Two of these fasten a heat sink to a processor socket, and they must stay on the sink when undone. Heights are in mm from the underside of the sink's base.

- Stud: M4 × 0.7, coming from below, up to 665 N of pull. It may stand 0.35 off centre.
- Drive: ISO 10664 T30, from above, 1.1 to 1.35 N·m.
- Seat: a steel washer, 6 bore and 8 outside, with its top at 5.5.
- Passage: a hole of 6.6 through the base.
- Below the base a loose steel ring, bore 5.3 and 1 thick, has to be held on the nut. It stops against the base at 1.3 when the nut is raised.
- The nut must rise by at least four turns of thread.
- Nothing may reach below −3.5, where the processor's lid begins.
- Indoor server air; repeated use without seizing.
- 200,000 a year.

The loads are small but the shape has many steps, and 200,000 a year suits cold heading. Stainless steel 304 is ductile enough for that and for flaring the end later. The thread is tapped and oiled against seizing.

The head is 8 across, to match the washer, and 6.5 high. A cup 6.8 wide leads the bit into a T30 recess 2.3 deep.

A 5.9 shank in the 6.6 hole gives the 0.35 float. It ends at −1.7, so the ring can rise 3.0 before it meets the base; four turns need 2.8. Below the shank a 5.2 neck carries the ring, and its end is flared to 6.4 to keep the ring on. That flare is also a funnel, 5.2 wide at its mouth, that finds an offset stud. The nut ends at −3.2, clear of the lid.

If the neck's thread took the whole 665 N, its 8.7 mm² would see 77 MPa, well within the steel's yield.

The part in FreeCAD (millimetres):

```python
"""Nut."""

import math

import FreeCAD as App
import Part
from FreeCAD import Vector

BASE_T = 4.5
FLAT_T = 3
SOLDER = 0.1  # gap over and under the sink's heat pipe, which lies in the base, pressed flat to FLAT_T; the ring stops level with the bottom of the pipe's groove
FLOOR_T = BASE_T - FLAT_T - 2 * SOLDER
HEAD_D = 8
HEAD_H = 6.5
HEAD_R = 0.3
WASHER_T = 1
CUP_D, CUP_DEEP, CUP_CONE = 6.8, 1.2, 0.4
TORX_A, TORX_B, TORX_R, TORX_FLANK, TORX_DEEP = 5.6, 4.1, 0.55, 70, 2.3
THREAD_D = 4
SHANK_D, NUT_LIFT = 5.9, 3  # the nut rides up on its stud by over four turns before the retainer meets the base
NECK_D = 5.2
RING_T = 1
LIP_D, LIP_T, MOUTH_D = 6.4, 0.5, 4.2  # the neck's end is flared over the retainer, and is the funnel for the stud
SHANK_END = FLOOR_T - NUT_LIFT
RING_Z = SHANK_END - RING_T
HEAD_Z = BASE_T + WASHER_T
NUT_TOP = HEAD_Z + HEAD_H


def polar(radius, angle, z=0):
    return Vector(radius * math.cos(math.radians(angle)), radius * math.sin(math.radians(angle)), z)


def torx(z):
    """ISO 10664 T30: six lobes joined by hollow arcs."""
    tip = polar(TORX_R, TORX_FLANK) + Vector(TORX_A / 2 - TORX_R, 0, 0)
    flank, turn = math.hypot(tip.x, tip.y), math.degrees(math.atan2(tip.y, tip.x))
    edges = []
    for angle in range(0, 360, 60):
        start, middle, end = polar(flank, angle - turn, z), polar(flank, angle + turn, z), polar(flank, angle + 60 - turn, z)
        edges.append(Part.Arc(start, polar(TORX_A / 2, angle, z), middle).toShape())
        edges.append(Part.Arc(middle, polar(TORX_B / 2, angle + 30, z), end).toShape())
    return Part.Face(Part.Wire(edges))


head, shank, neck, floor = HEAD_D / 2, SHANK_D / 2, NECK_D / 2, NUT_TOP - CUP_DEEP - CUP_CONE
thread, mouth, end = THREAD_D / 2, MOUTH_D / 2, RING_Z - LIP_T
profile = [
    (thread, RING_Z + mouth - thread), (mouth + LIP_T, end), (LIP_D / 2, end), (LIP_D / 2, RING_Z), (neck, RING_Z), (neck, SHANK_END),
    (shank, SHANK_END), (shank, HEAD_Z), (head, HEAD_Z), (head, NUT_TOP), (CUP_D / 2, NUT_TOP),
    (CUP_D / 2, floor + CUP_CONE), (CUP_D / 2 - CUP_CONE, floor), (thread, floor),
]
points = [Vector(x, 0, z) for x, z in profile]
nut = Part.Face(Part.makePolygon(points + points[:1])).revolve(Vector(0, 0, 0), Vector(0, 0, 1), 360)
rims = [edge for edge in nut.Edges if isinstance(edge.Curve, Part.Circle) and abs(edge.Curve.Radius - head) < 1e-6]
nut = nut.makeFillet(HEAD_R, rims)
nut = nut.cut(torx(floor).extrude(Vector(0, 0, -TORX_DEEP)))

result = nut
Part.show(result)
```
